Inside a robot's forearm, five leads are held at the end of a coil that winds and unwinds as the forearm rolls 360° each way. A steel saddle clamp, 20 mm wide, is screwed down over them onto a flat seat; its opening is 25 mm wide and 25 mm high, with a half-round top. Design what fills it. It has to grip two power leads of 7 mm, two encoder leads of 6 mm and one earth wire of 4 mm, so that none slips or chafes on its neighbour or on steel. Some oil mist may get in during service. The yearly need is 300.

Five round leads of three sizes can't be gripped evenly by a bare saddle, so each gets its own hole in a block of rubber. NBR stands the oil.

The block has the saddle's shape, flat below and half-round above, but is 0.75 mm larger all round: 26.5 mm instead of 25. Drawing the saddle down closes the holes, which are cut to the leads' own diameters.

The holes lie 72° apart on a circle of 7.2 mm radius. Neighbours are then 2 × 7.2 × sin 36° = 8.5 mm apart, which leaves 1.5 mm of rubber between the two power leads, the thinnest place. Outside them there are still 2.5 mm.

It is as long as the saddle is wide, 20 mm, and has the same section throughout. A plain two-plate mould with five straight pins therefore makes it, which suits a few hundred a year; a knife then slits each hole to the rim, to let the leads in with their plugs on. The lower corners have a 2 mm radius.

The part in OpenSCAD (millimetres):

```openscad
// Wrist leads insert.

$fn = 96;

BUNDLE_R = 7.2;
WRIST_LEADS = [[7, -72], [6, 72], [7, -144], [6, 144], [4, 0]];  // those of motors 5 and 6, and the earth wire; they lie at these angles on a circle
WRIST_CLAMP = 25;
CLAMP_WIDTH = 20;
SQUEEZE = 0.75;

CORNER_R = 2;
eps = 0.01;

r = WRIST_CLAMP / 2 + SQUEEZE;

module outline() {
    hull() {
        circle(r);
        for (side = [-1, 1])
            translate([side * (r - CORNER_R), -(r - CORNER_R)])
                circle(CORNER_R);
    }
}

difference() {
    linear_extrude(CLAMP_WIDTH)
        outline();
    for (lead = WRIST_LEADS)
        rotate([0, 0, lead[1] - 90])
            translate([BUNDLE_R, 0, -eps])
                cylinder(d = lead[0], h = CLAMP_WIDTH + 2 * eps);
}
```
